A slotted optical sensor stands on the side of a guide beam at its front end, but only its upper screw finds metal there, so this part must give the lower M3 screw a thread in the same plane; 1,200 are needed a year. From the corner where the beam's side, front end and underside meet, measured inward from the side and back from the front, the underside has an M3 thread at 11.7 and 10 mm and a 3 mm pin, projecting 3.5 mm, at 17.3 and 10 mm; the beam is 20.5 mm wide. The lower sensor screw is 3.3 mm back and 15.75 mm down, and between the screws, centred 6.25 mm down, a plug 7.5 mm high and 4 mm thick stands 7 mm inward from the sensor's plane, comes in from the front and needs 4 mm more to be pushed on.

The part has to hang from the beam's underside and present a thread 15.75 mm below it, so it is an angle. It has a 5 mm flange as wide as the beam and a 7 mm leg reaching 19 mm down. The existing pin fixes its position, and one screw holds it. That screw has 0.2 mm of play all round in its 3.4 mm hole, only 5.6 mm from the pin, so the angle could still turn by 2 degrees either way, which is 0.6 mm at the sensor's screw. A flat block held against the beam's side therefore sets the leg flush with it while the screw is tightened, before the sensor goes on. The pin's hole is 3.02 mm, so the pin slides in.

The plug stands just where the leg joins the flange. A notch open to the front, 10 mm high, 6 mm deep and 14 mm long, lets it come in sideways and then be pushed on. The notch leaves a skin 1.25 mm thick at the top, and behind it the leg keeps 8 mm of full depth.

A folded angle would lose nearly half of its bend to that notch, so I mill it from 6061. It is anodised black because it stands beside an optical switch.

The part in build123d (millimetres):

```python
"""Sensor post. An angle under the beam's front end that takes the reach sensor's lower screw, with a notch open to the front for its plug."""

from typing import NamedTuple
from build123d import *

PITCH = {2: 0.4, 2.5: 0.45, 3: 0.5}
CLEARANCE = {2: 2.4, 2.5: 2.9, 3: 3.4}
COUNTERBORE = {2: 4.2, 3: 6.0}
DOWEL_D = 3
DOWEL_SLIP = 3.02
SENSOR_TAB = 2.5
SENSOR_HOLES = 19
BEAM_AT = Vector(73, 0, 80.5)  # on the beam's top, under the rail's middle
BEAM_X = (-15.5, 5)
BEAM_Y = (-66, 25.5)
BEAM_T = 6.5
BEAM_UNDER = BEAM_AT.Z - BEAM_T
BEAM_LAND = 0.8
STOP_PIN = (60.7, -56)
REACH_SENSOR_AT = Vector(BEAM_AT.X + BEAM_X[1], -62.7, BEAM_AT.Z - BEAM_T / 2 - SENSOR_HOLES / 2)
POST_AT, POST_L, POST_W, POST_T, POST_LEG, POST_H = Vector(REACH_SENSOR_AT.X, BEAM_Y[0], BEAM_UNDER), 20.5, 14, 5, 7, 19
POST_NOTCH = (14, 10, 6)  # long, high and deep, for the sensor's plug
X, Y, Z = Vector(1, 0, 0), Vector(0, 1, 0), Vector(0, 0, 1)


class Fixing(NamedTuple):
    """Like screws or pins: where their heads bear, the way the heads face, and the thickness that they pass before the thread."""

    standard: str
    d: float
    length: float
    grip: float
    way: Vector
    seats: list

    @property
    def name(self):
        return f"{self.standard} {'' if self.standard == DOWEL else 'M'}{self.d:g}x{self.length:g}"

    def places(self, origin=(0, 0, 0), down=0.0):
        return [facing(self.way, Vector(seat) - Vector(origin) - self.way * down) for seat in self.seats]


def facing(way, point, across=None):
    """A place whose z axis points the given way."""
    return Plane(point, across or (Y if abs(way.X) > 0.9 else X), way).location


def pair(middle, a):
    return [middle - a / 2, middle + a / 2]


CAP = "ISO4762"
PAN = "ISO7045"
DOWEL = "ISO2338"
REACH_STOP_PIN = Fixing(DOWEL, DOWEL_D, 14, 4 - BEAM_LAND, Z, [(*STOP_PIN, BEAM_AT.Z + 4)])
POST_SCREW = Fixing(CAP, 3, 12, POST_T, -Z, [(66.3, STOP_PIN[1], BEAM_UNDER - POST_T)])
REACH_SENSOR_SCREWS = Fixing(PAN, 3, 8, SENSOR_TAB, X, pair(REACH_SENSOR_AT + X * SENSOR_TAB, Z * SENSOR_HOLES))


def bore(places, d, depth, mode=Mode.SUBTRACT):
    """Round holes (or pins) that run down from the places."""
    with Locations(*places):
        Cylinder(d / 2, depth, align=(Align.CENTER, Align.CENTER, Align.MAX), mode=mode)


def clearance_holes(fixing, origin=(0, 0, 0), sunk=0.0):
    bore(fixing.places(origin), CLEARANCE[fixing.d], fixing.grip)
    if sunk:
        bore(fixing.places(origin, -sunk), COUNTERBORE[fixing.d], sunk)


def tapped_holes(fixing, origin=(0, 0, 0), through=0.0):
    """Threads two pitches longer than the screws need, over three pitches more of tap drill; or right through."""
    pitch, mouths = PITCH[fixing.d], fixing.places(origin, fixing.grip)
    depth = through or fixing.length - fixing.grip + 2 * pitch
    bore(mouths, fixing.d, depth)
    if not through:
        bore(mouths, fixing.d - pitch, depth + 3 * pitch)


def slip_holes(dowels, origin, down, depth):
    bore(dowels.places(origin, down), DOWEL_SLIP, depth)


def outline(*corners):
    """A polygon. A third number at a corner is a radius if positive, a chamfer if negative."""
    with BuildSketch() as sketch:
        with BuildLine():
            Polyline(*[c[:2] for c in corners], close=True)
        make_face()
        for c in corners:
            if len(c) > 2:
                vertex = sketch.vertices().sort_by_distance(Vector(*c[:2]))[0]
                fillet(vertex, c[2]) if c[2] > 0 else chamfer(vertex, -c[2])
    return sketch.sketch


def oblong(x, y, corner=None):
    return outline(*[(*p, corner) if corner else p for p in ((x[0], y[0]), (x[1], y[0]), (x[1], y[1]), (x[0], y[1]))])


def along(axis, sketch, span, mode=Mode.ADD):
    """Extrudes a sketch along X (drawn in y, z), Y (drawn in x, z) or Z (drawn in x, y) over a span."""
    plane = Plane.YZ if axis is X else Plane.XZ if axis is Y else Plane.XY
    extrude(Plane(axis * min(span), plane.x_dir, plane.z_dir) * sketch, abs(span[1] - span[0]), dir=axis, mode=mode)


def slot(middle, size, turn=0):
    with BuildSketch() as sketch:
        with Locations(middle):
            SlotOverall(*size, rotation=turn)
    return sketch.sketch


long, high, deep = POST_NOTCH
with BuildPart() as post:
    along(Z, oblong((-POST_L, 0), (0, POST_W)), (-POST_T, 0))
    along(Z, oblong((-POST_LEG, 0), (0, POST_W)), (-POST_H, -POST_T))
    along(Y, slot((0, REACH_SENSOR_AT.Z - POST_AT.Z), (2 * long, high)), (0, deep), Mode.SUBTRACT)
    clearance_holes(POST_SCREW, POST_AT)
    slip_holes(REACH_STOP_PIN, POST_AT, REACH_STOP_PIN.grip + BEAM_LAND + BEAM_T, POST_T)
    tapped_holes(REACH_SENSOR_SCREWS, POST_AT, through=POST_LEG)

result = post.part
```
